The left side of a robot's cabinet needs a wall that can be taken off for service and lets in air for two 120 mm fans in the rear wall, but no fingers. Measured from the cabinet's front face and the floor, three posts with M5 threads at heights of 260, 660 and 1,060 mm stand at 146, 780 and 1,868 mm; the wall runs from the front corner's edge at 120 mm to the rear end at 1,890 mm and from the plinth at 200 mm up to 1,303 mm, where a cable duct shows above it, and at the front it must stay under a console that rises at 27° from 1,112 mm. It carries nothing but itself, stands in a dry hall, and 200 are needed a year. The cabinet holds 230 V equipment, so the wall must be earthed; it has no earth lead of its own, and its screws bond it to the earthed posts.

Nothing loads this wall, and posts back it at three places, so it is a flat 2 mm sheet of DC01 without a bend. The laser cuts outline, vents and screw holes in one go, and the sheet is powder coated, except on the seats of the nine screw heads. These are masked and stay bare, so that the screws earth the wall.

It measures 1,768 x 1,103 mm, with its front top corner cut along the console's 27° slope. It starts 2 mm behind the front corner's edge. Nine 6.6 mm holes take M5 screws and forgive 0.8 mm of error in the frame each way.

Air comes in by a hundred slots of 176 x 8 mm in three fields. Together they open 0.14 m², about six times the 0.023 m² of the two fans, so they hardly throttle them. At 8 mm they are too narrow for a finger. Each field has four columns, with 16 mm of sheet left between slot ends. Thirteen short slots and four round holes finish the pattern toward the front.

The model, in build123d:

```python
"""Left panel, drawn lying on its outer face: x runs from the cabinet's front to the rear, y is the height above the floor."""

import math
from build123d import *

CABINET_L = 1890
CORNER = 120
SHEET = 2
PLINTH_H = 200
FRONT_Z = 1112
CONSOLE_SLOPE = 27
RISE = math.tan(math.radians(CONSOLE_SLOPE))
SIDE_SLOT, SIDE_PITCH, SIDE_VENT_Y, SIDE_VENTS = (176, 8), (192, 16), 1258, ((1121, 11), (882, 6), (409, 8))  # height and rows of each field
SHORT_SLOT, SHORT_SLOT_Y, SHORT_SLOTS = (20, 8), 860, (7, 6)  # ahead of the top field and the bottom one
VENT_HOLE, VENT_HOLE_PITCH, VENT_HOLE_AT = 6, 32, (815, 1105)  # the top field ends in a row of holes
SIDE_SEAM_Z = 1303
POST_Y = (146, 780, 1868)
PANEL_SCREW_Z = (260, 660, 1060)
CLEARANCE = {2.5: 2.9, 3: 3.4, 4: 4.5, 5: 5.5, 6: 6.6, 8: 9, 10: 11, 12: 13.5, 16: 17}


def grid(pitch, count, at=Pos()):
    return [at * Pos((i - (count[0] - 1) / 2) * pitch[0], (j - (count[1] - 1) / 2) * pitch[1]) for i in range(count[0]) for j in range(count[1])]


def slots(places, size):
    with Locations(*places):
        SlotOverall(*size, mode=Mode.SUBTRACT)


def rounds(places, d):
    with Locations(*places):
        Circle(d / 2, mode=Mode.SUBTRACT)


def side_flat(way, top):
    """way: 1 where the flat's x runs to the rear."""
    start = CORNER + SHEET
    outline = [(start, PLINTH_H), (CABINET_L, PLINTH_H), (CABINET_L, top), ((top - FRONT_Z) / RISE, top), (start, FRONT_Z + start * RISE)]
    with BuildSketch() as flat:
        Polygon(*[(way * y, z) for y, z in outline][::way], align=None)
        slots([at for z, rows in SIDE_VENTS for at in grid(SIDE_PITCH, (4, rows), Pos(way * SIDE_VENT_Y, z))], SIDE_SLOT)
        slots([at for (z, _), rows in zip(SIDE_VENTS[::2], SHORT_SLOTS) for at in grid(SIDE_PITCH, (1, rows), Pos(way * SHORT_SLOT_Y, z))], SHORT_SLOT)
        rounds(grid((0, VENT_HOLE_PITCH), (1, 4), Pos(way * VENT_HOLE_AT[0], VENT_HOLE_AT[1])), VENT_HOLE)
        rounds([(way * y, z) for y in POST_Y for z in PANEL_SCREW_Z], CLEARANCE[6])
    return flat.sketch


with BuildPart() as panel:
    extrude(side_flat(1, SIDE_SEAM_Z), SHEET)

result = panel.part
```
